This wall parts a router's module bay from its two power supplies, carries the midplane and lets the cooling air through above it. Datum: middle of the shell's lower front edge; x right, y back, z up, mm.

- Shell: walls at x ±217.8, floor z 1.2, cover z 86.8. Rivets: walls y 337, z 12.5/44/75.5; cover y 323, every 50.8 from x -203.2 to 203.2; floor, every second of these. It is lowered between ledges 414 apart, notched for 15.5 mm of depth.
- Midplane: front face y 338, top z 44. M3 screws: x -68.75/-12.25/144.25/200.75/±110 at z 12, ±44/±170 at z 36.
- Through it, at z 28: connectors 36 x 16 at x 0 and 30 x 16 at ±110; fuses 16 x 6.7 at ±30. Pins of 5 at x -156.5/56.5, z 32.
- Behind it: flaps 188.5 x 17.5, hung at x ±111, z 63.5/82.5. Their holders screw on at x ±12/±210, z 70.5, and peg in at z 57.

Connectors push with 100 N. Yearly: 3,000.

I punch and fold it from 1.2 mm galvanised sheet, with the web at y 330. The top and bottom flanges point forward to the rivets at y 323 and are 413.4 mm wide, so they pass between the ledges. The side flanges point back to the wall rivets; at 13 mm deep they go through the notches.

Each flap covers six windows of 28.5 x 15 mm with 3 mm webs between them. The flap overlaps them by 1.25 mm above and below, so little air passes when it is shut. The webs back the thin flap between its long edges.

Those webs are the weakest section. With 100 N at z 28, the bending moment at the windows' lower edge is about 1.24 N·m on 89 mm of remaining width, or 58 MPa, which the sheet stands.

Connector windows are 2 mm larger than the parts, and pin holes 1 mm. Clinched standoffs carry the midplane. The holders' screw holes are countersunk from the front, so nothing stands in the module's way.

The model, in CadQuery:

```python
"""Bulkhead. Its top and bottom flanges point to the front, its side flanges to the rear."""

import cadquery as cq

W = 438
H = 88
T, R = 1.2, 1  # sheet, inner bend radius
BEND = T + R  # room that a bend takes
WALL = W / 2 - T  # inner face of a side wall
ROOF = H - T  # underside of the cover
FLANGE = 12
LEDGE = W / 2 - FLANGE  # inner edge of the walls' flanges
RELIEF = 1.5
RIVET_HOLE = 2.5
CLINCH = {3: (4.2, 6.3, 1.5), 4: (5.4, 7.9, 2)}  # hole, body, height
SINK = {3: (4.6, 6.3), 4: (5.5, 8.4)}  # hole and full cone of a countersunk screw, DIN 965
BULK_ROW = 323
BULK_RIVETS = [(50.8 * i, BULK_ROW) for i in range(-4, 5)]
WALL_RIVETS = [(337, H / 2 + 31.5 * i) for i in (-1, 0, 1)]
BULK_Y, BULK_FLANGE = 330, 13
FLAP_X = 111
FLAP_Z = (63.5, 82.5)
FLAP_W = 188.5
FLAP_H = 17.5
FLAP_LAND = 1.25
FLAP_PLAY = 1.5
FLAPS = [(s * FLAP_X, z) for s in (1, -1) for z in FLAP_Z]
AIR_W, AIR_PITCH, AIR_COUNT = 28.5, 31.5, 6  # windows under each flap
AIR = [(x + AIR_PITCH * (i - (AIR_COUNT - 1) / 2), z - FLAP_H / 2) for x, z in FLAPS for i in range(AIR_COUNT)]
KEEPER_W = 8
PEG_DROP = 16
KEEPERS = [(s * FLAP_X + k * (FLAP_W + KEEPER_W + FLAP_PLAY) / 2, sum(FLAP_Z) / 2) for s in (1, -1) for k in (1, -1)]
BOSS_DROP = 2.5  # a keeper's boss stands below the line of the wall's upper rivet
KEEPER_SCREWS = [(x, z - BOSS_DROP) for x, z in KEEPERS]
HEADER_X, HEADER_Z, HEADER, FEED = 110, 28, (30, 16, 14), (36, 16, 14)
FUSE_X = 30
FUSE_HOLDER = (16, 6.7, 7.4)
PORTS = [(0, FEED)] + [(s * x, size) for x, size in ((HEADER_X, HEADER), (FUSE_X, FUSE_HOLDER)) for s in (-1, 1)]
SOCKET = (46.5, 10, 11)
PIN_D = 5
PIN_X = 50
PIN_Z = 32
DIVIDER_W = 12
PLAY = 0.3
BAY_X = (LEDGE + DIVIDER_W / 2) / 2
CARD_X = 66
SOCKET_X = [s * BAY_X + CARD_X for s in (1, -1)]
SUPPLY_PINS = [(s * BAY_X + PIN_X, PIN_Z) for s in (1, -1)]
MODULE_PINS = [(-x, z) for x, z in SUPPLY_PINS]
MID_SCREWS = [(x + s * (SOCKET[0] / 2 + 5), 12) for x in SOCKET_X for s in (-1, 1)]  # beside each socket
MID_SCREWS += [(s * x, z) for x, z in ((HEADER_X, 12), (44, 36), (170, 36)) for s in (-1, 1)]

# flat web
web = cq.Workplane(origin=(0, BULK_Y + T / 2, H / 2)).box(2 * (WALL - BEND), T, ROOF - T - 2 * BEND)

# channel with the top and bottom flanges, open to the front
level_flanges = (
    cq.Workplane(origin=(0, BULK_Y + T - BULK_FLANGE / 2, H / 2))
    .box(2 * (LEDGE - PLAY), BULK_FLANGE, ROOF - T)
    .edges("|X and >Y")
    .fillet(BEND)
    .faces("<Y or |X")
    .shell(-T)
)

# channel with the side flanges, open to the rear
side_flanges = (
    cq.Workplane(origin=(0, BULK_Y + BULK_FLANGE / 2, H / 2))
    .box(2 * WALL, BULK_FLANGE, ROOF - T - 2 * BEND - 2 * RELIEF)
    .edges("|Z and <Y")
    .fillet(BEND)
    .faces(">Y or |Z")
    .shell(-T)
)

bulkhead = web.union(level_flanges).union(side_flanges)

# windows and holes in the web, from its front face
bulkhead = (
    bulkhead.copyWorkplane(cq.Workplane("XZ", origin=(0, BULK_Y, 0)))
    .pushPoints(AIR)
    .rect(AIR_W, FLAP_H - 2 * FLAP_LAND)
    .cutBlind(-T)
)
for x, (w, h, _) in PORTS:
    bulkhead = bulkhead.pushPoints([(x, HEADER_Z)]).rect(w + 2, h + 2).cutBlind(-T)
bulkhead = (
    bulkhead.pushPoints(MID_SCREWS)
    .hole(CLINCH[3][0], T)
    .pushPoints(MODULE_PINS)
    .hole(PIN_D + 1, T)
    .pushPoints(KEEPER_SCREWS)
    .cskHole(SINK[3][0], SINK[3][1], 90, T)
    .pushPoints([(x, z - PEG_DROP) for x, z in KEEPERS])
    .hole(RIVET_HOLE, T)
)

# rivet holes in the top, bottom and side flanges
bulkhead = (
    bulkhead.copyWorkplane(cq.Workplane("XY", origin=(0, 0, ROOF)))
    .pushPoints(BULK_RIVETS)
    .hole(RIVET_HOLE, T)
    .copyWorkplane(cq.Workplane("XY", origin=(0, 0, 2 * T)))
    .pushPoints(BULK_RIVETS[::2])
    .hole(RIVET_HOLE, T)
    .copyWorkplane(cq.Workplane("YZ", origin=(WALL, 0, 0)))
    .pushPoints(WALL_RIVETS)
    .hole(RIVET_HOLE, 2 * WALL)
)

result = bulkhead
```
